Background: a dispensing head has a vertical slide at the back and a tool plate in front. Two of these parts, one at each side, hold the plate off the slide.

Datum: the part's middle plane, on the slide's front face, at the level of the dowels. y forward, z up.

- Slide at y 0: M4 screws at z ±38, a 4 mm dowel at z 0. The slide ends at z ±48.
- Tool plate at y 36: seven M4 screws, 32.5 mm apart, from z -23.5 to -218.5; a 4 mm dowel at z 0.
- A cover wall passes 6 mm to one side, a fixed shelf 6 mm to the other.
- The cover's roof allows z 60.
- Slide and tool weigh 64 N together, acting up to 64 mm ahead of the slide; the two parts share this. Acceleration is 3 m/s².
- The tool plate must come back to the same place after removal.
- 600 a year.

The load is small: each part's 32 N grows to 42 N at 3 m/s². At 64 mm that is 2.7 N m, and on a section 8 x 36 mm only 1.55 MPa. What counts is a stiff, well-located link that fits a narrow gap.

I mill a plain bar from 6061-T6. It is 8 mm thick, so it runs 2 mm clear of the cover wall and of the shelf, and an M4 thread in its edge keeps 2 mm of metal at each side.

It reaches from z 48, level with the slide's end, down to z -227, which is 8.5 mm below the last tool plate screw. Seven screws along that edge join it closely to the tool plate, so both cheeks and the plate act as one deep channel.

Two reamed 4 mm holes lie in line at z 0, one in each edge and each 10 mm deep. They carry the location straight from slide to tool plate, so the screws only clamp.

CAD program (CadQuery, mm):

```python
"""Cheek, drawn at the machine's y and z, but about its own middle plane in x: the datum is at x 0, y 294, z 594. Forward is -y here, and z is up."""

import cadquery as cq

SMALL_DOWEL = 4
DOWEL_DEEP = 10
LEAD_IN = 0.5
BLOCK_H = 16
CARRIAGE_U = 48
CARRIAGE_T = 13
CARRIAGE_W = BLOCK_H + CARRIAGE_T
BEAM_Y = 374
Z_MID = 560
Z_SEAT_Y = BEAM_Y - 51
Z_AT = 34
CHEEK_T = 8
CHEEK_BOTTOM = 367
CHEEK_SCREW_U = (-38, 38)
TOOL_Y = 250
TOOL_T = 8
SLIDE_Z = Z_MID + Z_AT
TOOL_SCREW_Z = [375.5 + 32.5 * k for k in range(7)]
CHEEK_Y = (TOOL_Y + TOOL_T, Z_SEAT_Y - CARRIAGE_W)

front = cq.Workplane("XZ", origin=(0, CHEEK_Y[0], 0))
back = cq.Workplane("ZX", origin=(0, CHEEK_Y[1], 0))

cheek = cq.Workplane("XY", origin=(0, CHEEK_Y[0], CHEEK_BOTTOM)).box(
    CHEEK_T,
    CHEEK_Y[1] - CHEEK_Y[0],
    SLIDE_Z + CARRIAGE_U - CHEEK_BOTTOM,
    centered=(True, False, False),
)

# two dowels in line locate the tool plate from the carriage
cheek = (
    cheek.copyWorkplane(front)
    .pushPoints([(0, z) for z in TOOL_SCREW_Z])
    .hole(4, 12)
    .pushPoints([(0, SLIDE_Z)])
    .cskHole(SMALL_DOWEL, SMALL_DOWEL + 2 * LEAD_IN, 90, DOWEL_DEEP)
)
cheek = (
    cheek.copyWorkplane(back)
    .pushPoints([(SLIDE_Z + u, 0) for u in CHEEK_SCREW_U])
    .hole(4, 11)
    .pushPoints([(SLIDE_Z, 0)])
    .cskHole(SMALL_DOWEL, SMALL_DOWEL + 2 * LEAD_IN, 90, DOWEL_DEEP)
)

result = cheek
```
